Cover for the electronics core of a mapping drone, which also carries its lidar; 60 a year, no moulds. Datum: centre of the core's floor, nose forward, in mm.

- Stands on four M3 posts, tops 20 up, at (±60.7, ±45.7).
- Core: 63.5 forward, 48 left, 88.5 high, but 93.6 at its air baffle, 53 to 58 forward. Rotor discs come within 91.5 of the centre along the 37° diagonals.
- Lidar on top, axis 9 forward: four M3 on a 60 circle, two 2 mm dowels 58 apart across, a loose backing plate inside with 3.6 holes at two corners of a 62 square, front left and rear right. Its leads enter 49 back, 27 right.
- Battery, 66 wide and 73 high, leaves on the right. Its door's M3 thumb screw is 10 back, 83.5 up.
- Rear: 40 mm fan, 32 pitch, centre 72 up. Two SMA antennas, 13 each side, 45.5 up, leaning out 43°, with heels 11 thick.

Air enters in front and on the left. The lidar presses with 50 N in a landing.

A 138 x 102 rectangle would pass 6 mm from the rotor discs, so its corners are cut to an octagon. Its roof is 96.5 up.

Doorway, grille, vents and two leaning antenna seats would need a costly mould with slides. PA12 powder printing gives them in one shell with 2 mm walls. Four ears, 3 thick, sit on the posts.

For the lidar the roof has one round dowel hole and one slot, so that the hole locates it, the slot stops it turning, and spacing errors do no harm. Two pegs under the roof hold the backing plate in place while the screws go in.

Each antenna gets a boss inside, and outside a cradle round its heel, which keeps the 43° lean when the whip is knocked. Two pegs carry the fan's lower holes, so only two screws are needed there. Seven slots on the left and five in front let air in, and there are two 2 mm holes low on the left.

CAD program (CadQuery, mm):

```python
"""Housing. The nose points to -x and the right side is +y; z = 0 lies 141.5 below the core's floor."""

import math
import cadquery as cq

QUADRANTS = [(-1, -1), (-1, 1), (1, 1), (1, -1)]  # front left, front right, rear right, rear left
SIDES = (-1, 1)
THIN = 2
PRINT_PLAY = 0.3
CLEAR_25 = 2.7
LOOSE_3 = 3.6
INSERT_DEPTH = 5.5
LEAD_IN = 0.6  # at the mouth of each antenna cradle
RING_TOP = 123.5
ARM_ANGLE = 37
ARM_T = 6
MOUNT_R = 76
ARM_TOP = RING_TOP + ARM_T
MOUNT_H = 8
MOUNT_Z = ARM_TOP + THIN
FLOOR_Z = MOUNT_Z + MOUNT_H
FLOOR_TOP = FLOOR_Z + THIN
STANDOFF_L = 20
BODY_X, BODY_Y, BODY_END_Y, BODY_SIDE_X, WALL = 69, 51, 23, 39, 2
BODY_Z, ROOF_Z, SHOULDER = FLOOR_TOP + 0.5, 238, 3
EAR_Z, EAR_T, EAR_X, EAR_R = FLOOR_TOP + STANDOFF_L, 3, 67, 7.5
VENT_W, VENT_L, VENT_Z = 2.6, 17, 222.5
SIDE_VENTS, SIDE_VENT_PITCH, FRONT_VENTS, FRONT_VENT_PITCH = 7, 10, 5, 7.8
DRAIN_D, DRAIN_X, DRAIN_Z = 2, 30, 146.5
ANTENNA_Y = 13
ANTENNA_Z = 187
ANTENNA_LEAN = 43
ANTENNA_D = 11
ANTENNA_BOSS_D = 12
ANTENNA_BOSS_T = 4.5
ANTENNA_HEEL = 10
SMA_D = 6.35
CRADLE_WALL, CRADLE_H, CRADLE_TOP, CRADLE_PLAY = 2.3, 8, 4, 0.2  # holds an antenna at its lean
EXHAUST_Z = 213.5
GRILLE_D = 38
GRILLE_SLOTS = 5
GRILLE_PITCH = 7.4
GRILLE_BAR = 1.6
DOOR_OPEN_W = 68
DOOR_OPEN_Z = 217
DOOR_SCREW_Z = 225
MAIN_X = 10
FAN_PITCH = 32
LIDAR_X = -9
LIDAR_PCD = 60
LIDAR_PINS = 58
PIN_D = 2
BACKING_T = 3
PEG_AT = 31
PEG_D = 3
PLUG_TAIL_X = 49
ROOF_HOLE_Y = 27
ROOF_HOLE = 10


def cos(degrees):
    return math.cos(math.radians(degrees))


def sin(degrees):
    return math.sin(math.radians(degrees))


def on_arm(radius, sx=1, sy=1):
    """A point in plan on a 37° diagonal."""
    return (sx * radius * cos(ARM_ANGLE), sy * radius * sin(ARM_ANGLE))


def octagon(inset=0):
    """The corners of the housing's plan, moved in by inset."""
    slant = math.atan2(BODY_Y - BODY_END_Y, BODY_X - BODY_SIDE_X)
    quarter = [(BODY_X - inset, BODY_END_Y - inset * math.tan(math.pi / 4 - slant / 2)), (BODY_SIDE_X - inset * math.tan(slant / 2), BODY_Y - inset)]
    half = quarter + [(-x, y) for x, y in reversed(quarter)]
    return half + [(-x, -y) for x, y in half]


ANTENNAS = [
    cq.Plane(origin=(BODY_X, s * ANTENNA_Y, ANTENNA_Z), xDir=(1, 0, 0), normal=(0, s * sin(ANTENNA_LEAN), cos(ANTENNA_LEAN)))
    for s in SIDES
]
ANTENNA_SEATS = [(s * ANTENNA_Y, ANTENNA_Z) for s in SIDES]
LIDAR_HOLES = [(LIDAR_PCD / 2 * cos(a), LIDAR_PCD / 2 * sin(a)) for a in range(45, 360, 90)]
LIDAR_DOWELS = [(0, s * LIDAR_PINS / 2) for s in SIDES]
LIDAR_PEGS = [(s * PEG_AT, s * PEG_AT) for s in SIDES]
DOOR_BOSS = (MAIN_X, BODY_Y, DOOR_SCREW_Z)
REAR_WALL = (BODY_X, 0, EXHAUST_Z)
EXHAUST_SCREWS, EXHAUST_PEGS = ([(s * FAN_PITCH / 2, up * FAN_PITCH / 2) for s in SIDES] for up in (1, -1))

housing = (
    cq.Workplane("XY", origin=(0, 0, BODY_Z))
    .polyline(octagon()).close()
    .extrude(ROOF_Z - BODY_Z)
    .faces(">Z").edges().chamfer(SHOULDER)
)
ears = (
    cq.Workplane("XY", origin=(0, 0, EAR_Z))
    .rect(2 * EAR_X, 2 * BODY_Y)
    .extrude(EAR_T)
    .edges("|Z").fillet(EAR_R)
)
room = (
    cq.Workplane("XY", origin=(0, 0, BODY_Z))
    .polyline(octagon(WALL)).close()
    .extrude(ROOF_Z - WALL - BODY_Z)
    .faces(">Z").edges().chamfer(WALL)
)
mount_holes = (
    cq.Workplane("XY", origin=(0, 0, EAR_Z))
    .pushPoints([on_arm(MOUNT_R, sx, sy) for sx, sy in QUADRANTS])
    .circle(LOOSE_3 / 2)
    .extrude(EAR_T)
)
housing = housing.union(ears).cut(room).cut(mount_holes)

side_vents = (
    cq.Workplane("XZ", origin=(0, 0, VENT_Z))
    .rarray(SIDE_VENT_PITCH, 1, SIDE_VENTS, 1)
    .slot2D(VENT_L, VENT_W, 90)
    .extrude(BODY_Y)
)
drains = (
    cq.Workplane("XZ")
    .pushPoints([(s * DRAIN_X, DRAIN_Z) for s in SIDES])
    .circle(DRAIN_D / 2)
    .extrude(BODY_Y)
)
front_vents = (
    cq.Workplane("YZ", origin=(0, 0, VENT_Z))
    .rarray(FRONT_VENT_PITCH, 1, FRONT_VENTS, 1)
    .slot2D(VENT_L, VENT_W, 90)
    .extrude(-BODY_X)
)
housing = housing.cut(side_vents).cut(drains).cut(front_vents)

# battery doorway
doorway = cq.Workplane("XZ").rect(DOOR_OPEN_W, 2 * DOOR_OPEN_Z).extrude(-BODY_Y)
housing = (
    housing.cut(doorway)
    .union(cq.Workplane("XZ", origin=DOOR_BOSS).circle(4.2).extrude(INSERT_DEPTH))
    .cut(cq.Workplane("XZ", origin=DOOR_BOSS).circle(2).extrude(INSERT_DEPTH))
)

# the exhaust fan's grille, screw holes and pegs
grille = (
    cq.Workplane("YZ", origin=REAR_WALL)
    .rarray(GRILLE_PITCH, 1, GRILLE_SLOTS, 1)
    .rect(GRILLE_PITCH - GRILLE_BAR, GRILLE_D)
    .extrude(-WALL)
    .intersect(cq.Workplane("YZ", origin=REAR_WALL).circle(GRILLE_D / 2).extrude(-WALL))
)
exhaust_screws = cq.Workplane("YZ", origin=REAR_WALL).pushPoints(EXHAUST_SCREWS).circle(2).extrude(-WALL)
exhaust_pegs = (
    cq.Workplane("YZ", origin=REAR_WALL)
    .pushPoints(EXHAUST_PEGS)
    .circle((CLEAR_25 - PRINT_PLAY) / 2)
    .extrude(-(WALL + 3))
)
housing = housing.cut(grille).cut(exhaust_screws).union(exhaust_pegs)

# for each antenna a boss inside and a cradle outside
half = ANTENNA_D / 2 + CRADLE_PLAY
housing = housing.union(
    cq.Workplane("YZ", origin=(BODY_X, 0, 0))
    .pushPoints(ANTENNA_SEATS)
    .circle(ANTENNA_BOSS_D / 2)
    .extrude(-ANTENNA_BOSS_T)
)
for antenna in ANTENNAS:
    housing = housing.union(
        cq.Workplane(antenna)
        .workplane(offset=-ANTENNA_HEEL - CRADLE_WALL)
        .box(CRADLE_H, 2 * (half + CRADLE_WALL), CRADLE_TOP + ANTENNA_HEEL + CRADLE_WALL, centered=(False, True, False))
    )
cradle_side = [(0, half), (CRADLE_H - 2 * LEAD_IN, half), (CRADLE_H + 2 * LEAD_IN, half + 2 * LEAD_IN)]
for antenna in ANTENNAS:
    housing = housing.cut(
        cq.Workplane(antenna)
        .workplane(offset=-ANTENNA_HEEL - PRINT_PLAY)
        .polyline(cradle_side + [(x, -y) for x, y in reversed(cradle_side)]).close()
        .extrude(ANTENNA_HEEL + 2 * CRADLE_TOP)
    )
housing = housing.cut(
    cq.Workplane("YZ", origin=(BODY_X, 0, 0))
    .pushPoints(ANTENNA_SEATS)
    .circle((SMA_D + PRINT_PLAY) / 2)
    .extrude(-ANTENNA_BOSS_T)
)

lidar_pegs = (
    cq.Workplane("XY", origin=(LIDAR_X, 0, ROOF_Z - WALL))
    .pushPoints(LIDAR_PEGS)
    .circle(PEG_D / 2)
    .extrude(-(BACKING_T - 0.5))
)
housing = housing.union(lidar_pegs)

# under the lidar: its screws, and a hole and a slot for its pins
under_lidar = (LIDAR_X, 0, ROOF_Z)
lidar_screws = cq.Workplane("XY", origin=under_lidar).pushPoints(LIDAR_HOLES).circle(LOOSE_3 / 2).extrude(-WALL)
pin_hole = cq.Workplane("XY", origin=under_lidar).pushPoints(LIDAR_DOWELS[:1]).circle((PIN_D + PRINT_PLAY) / 2).extrude(-WALL)
pin_slot = (
    cq.Workplane("XY", origin=under_lidar)
    .pushPoints(LIDAR_DOWELS[1:])
    .slot2D(1 + PIN_D + PRINT_PLAY, PIN_D + PRINT_PLAY, 90)
    .extrude(-WALL)
)
roof_hole = cq.Workplane("XY", origin=(PLUG_TAIL_X, ROOF_HOLE_Y, ROOF_Z)).circle(ROOF_HOLE / 2).extrude(-WALL)
housing = housing.cut(lidar_screws).cut(pin_hole).cut(pin_slot).cut(roof_hole)

result = housing
```
